- Drives a rubber track on a toy-sized robot used indoors; 100,000 a year.
- Datum: shaft axis and the track's middle plane; y outward.
- Shaft: 2 mm steel, ends at y 4, knurled to 2.1 mm from y -6 to 3. It can be supported at its inner end while pressing.
- Track: pitch 5.5 mm. Band 1 mm thick, y ±5.7. Guide horns inside, 2.1 high, 1.8 wide at the root, 0.9 at the tip. Along each edge, from y 5.5 to 7.1, stand rounded connectors 3.7 long, with 1.8 mm gaps between them for driving.
- The track is nearly slack (0.5 N), and must not climb off in a turn.
- Torque 43 mN m at stall; knocks of 20 N on the rim.
- Hull wall at y -11. A road wheel 22.5 mm across can come within 23.5 mm of this axis.

With so little tension, the teeth must drive the track like a chain. Twelve teeth at 5.5 mm pitch ask for a drum of 20.0 mm. I make it 19.7, so the teeth's pitch comes out just under the track's and they also hold the track back. They stand 1.35 mm over the drum, with tips at 22.4 mm, which clears the road wheel by about 1 mm. The flanks lean 22 degrees, less than rubber's angle of friction, so they don't lift the band.

The toothed discs begin 0.3 mm outside the band's edges. The groove for the horns is 2.2 mm wide and leaves them 0.2 mm a side, so the horns stop the band before it meets the teeth.

It is moulded in ABS. A solid wheel this thick would sink, so four discs of about 1.5 mm stand on a slim 5.2 mm hub, and slides form the spaces between them. The 1.97 mm bore is blind, with a lead-in, and presses over the knurl. The outer face stays closed, with a ring of small bolts for looks.

The part in build123d (millimetres):

```python
"""Sprocket. z is the shaft's axis and points outward, as y does in the brief; z = 0 is the track's middle plane."""

import math
from build123d import *

DRAFT = 1  # walls
RIB_DRAFT = 0.6  # ribs, posts and long bores
CORNER_R = 0.6  # inside corners between walls
TRACK_Y = 40
WHEEL_W = 15
BOLT_D = 1.2
TEETH, TOOTH_TIP_D, TOOTH_ROOT_D, TOOTH_LAND = 12, 22.4, 19.4, 0.4
DRUM_D = 19.7  # it carries the band, and sets the teeth's pitch just under the track's, so that they hold it back as well as drive it
TOOTH_FLANK, TOOTH_ROUND = 22, 1.4  # the flank leans less than rubber's angle of friction, so it doesn't lift the track
DISC_T, DRUM_T, DRUM_GROOVE = 1.5, 1.6, 2.2  # the groove stops the horns before the band's edge meets the teeth
DIMPLE_R, DIMPLE_D, FACE_RING_D, FACE_RING_DEEP = 7.6, 0.9, 10.8, 0.3
SPROCKET_HUB_D, CAP_D, CAP_DISH_D, CAP_BOLTS, CAP_BOLT_R = 5.2, 5.8, 4.4, 8, 4.1
SPROCKET_PRESS = 0.03  # on the plain 2 mm shaft; 0.13 on its 2.1 mm knurl
SHAFT_D = 2
OUTPUT_Y = (1.5, 44)


def lean(height, draft=DRAFT):
    return abs(height) * math.tan(math.radians(draft))


def polar(centre, radius, angle):
    return centre[0] + radius * math.cos(math.radians(angle)), centre[1] + radius * math.sin(math.radians(angle))


def pegs(spots, d, root, end, draft=RIB_DRAFT, along="z", mode=Mode.ADD):
    """Round posts or holes along z (spots in the plan) or y (spots in the side view): d across at the end, wider toward the root."""
    long, way = abs(end - root), math.copysign(1, end - root)
    planes = [Plane((a, b, root), z_dir=(0, 0, way)) if along == "z" else Plane((a, root, b), z_dir=(0, way, 0)) for a, b in spots]
    add([Solid.make_cone(d / 2 + lean(long, draft), d / 2, long, p) if draft else Solid.make_cylinder(d / 2, long, p) for p in planes], mode=mode)


def outline(points, plane, rounded=()):
    """rounded: the points that are inside corners."""
    with BuildSketch(plane) as sketch:
        with BuildLine():
            Polyline(*points, close=True)
        make_face()
        if rounded:
            fillet([vertices().sort_by_distance((*point, 0))[0] for point in rounded], CORNER_R)
    return sketch.sketch


def turned(points, mode=Mode.ADD, rounded=()):
    revolve(outline(points, Plane.XZ, rounded), Axis.Z, mode=mode)


def toothed_wheel(hub, neck):
    """Two toothed discs and two plain ones that carry the band. A tooth points along +x; neck is the hub's radius behind the outer disc."""
    half, tip, drum = WHEEL_W / 2, TOOTH_TIP_D / 2, DRUM_D / 2
    thin = lean(drum - hub, RIB_DRAFT)

    def discs(r):
        return [(hub, DRUM_GROOVE / 2 - thin), (drum, DRUM_GROOVE / 2), (drum, DRUM_GROOVE / 2 + DRUM_T), (r, DRUM_GROOVE / 2 + DRUM_T + thin), (r, half - DISC_T - thin), (TOOTH_ROOT_D / 2 - 0.2, half - DISC_T), (tip, half - DISC_T), (tip, half), (0, half)]

    root, sunk = TOOTH_ROOT_D / 2, TOOTH_ROOT_D / 2 - 1
    foot = TOOTH_LAND / 2 + lean(tip - sunk, TOOTH_FLANK)
    with BuildSketch() as star:
        Circle(root)
        with PolarLocations(0, TEETH):
            Polygon((sunk, -foot), (tip - 0.01, -TOOTH_LAND / 2), (tip - 0.01, TOOTH_LAND / 2), (sunk, foot), align=None)
        fillet([v for v in vertices() if math.hypot(v.X, v.Y) < root + 0.01], TOOTH_ROUND)
    with BuildPart() as wheel:
        section = discs(neck) + [(a, -b) for a, b in reversed(discs(hub))]
        turned(section, rounded=[point for point in section if point[0] in (hub, neck)])
        with BuildSketch(Plane.XY.offset(half), Plane(origin=(0, 0, -half), x_dir=(1, 0, 0), z_dir=(0, 0, -1))):
            Circle(tip + 1)
            add(star.sketch, mode=Mode.SUBTRACT)
        extrude(amount=-DISC_T - 0.5, mode=Mode.SUBTRACT)
        pegs([polar((0, 0), DIMPLE_R, 360 * k / TEETH) for k in range(TEETH)], DIMPLE_D / 2, half, half - FACE_RING_DEEP, 35, mode=Mode.SUBTRACT)
        pegs([(0, 0)], FACE_RING_D - 0.4, half, half - FACE_RING_DEEP, 30, mode=Mode.SUBTRACT)
    return wheel.part


half, floor = WHEEL_W / 2, WHEEL_W / 2 - FACE_RING_DEEP
with BuildPart() as sprocket:
    add(toothed_wheel(SPROCKET_HUB_D / 2, SPROCKET_HUB_D / 2))
    pegs([(0, 0)], CAP_D - 0.2, floor, half, 20)
    pegs([(0, 0)], CAP_DISH_D - 1, half, half - 0.6, 40, mode=Mode.SUBTRACT)
    pegs([polar((0, 0), CAP_BOLT_R, 360 * k / CAP_BOLTS) for k in range(CAP_BOLTS)], BOLT_D - 0.3, floor, half, 25)
    pegs([(0, 0)], SHAFT_D - SPROCKET_PRESS, -half, OUTPUT_Y[1] - TRACK_Y, 0, mode=Mode.SUBTRACT)
    pegs([(0, 0)], SHAFT_D - SPROCKET_PRESS, -half, 0.5 - half, 30, mode=Mode.SUBTRACT)

result = sprocket.part
```
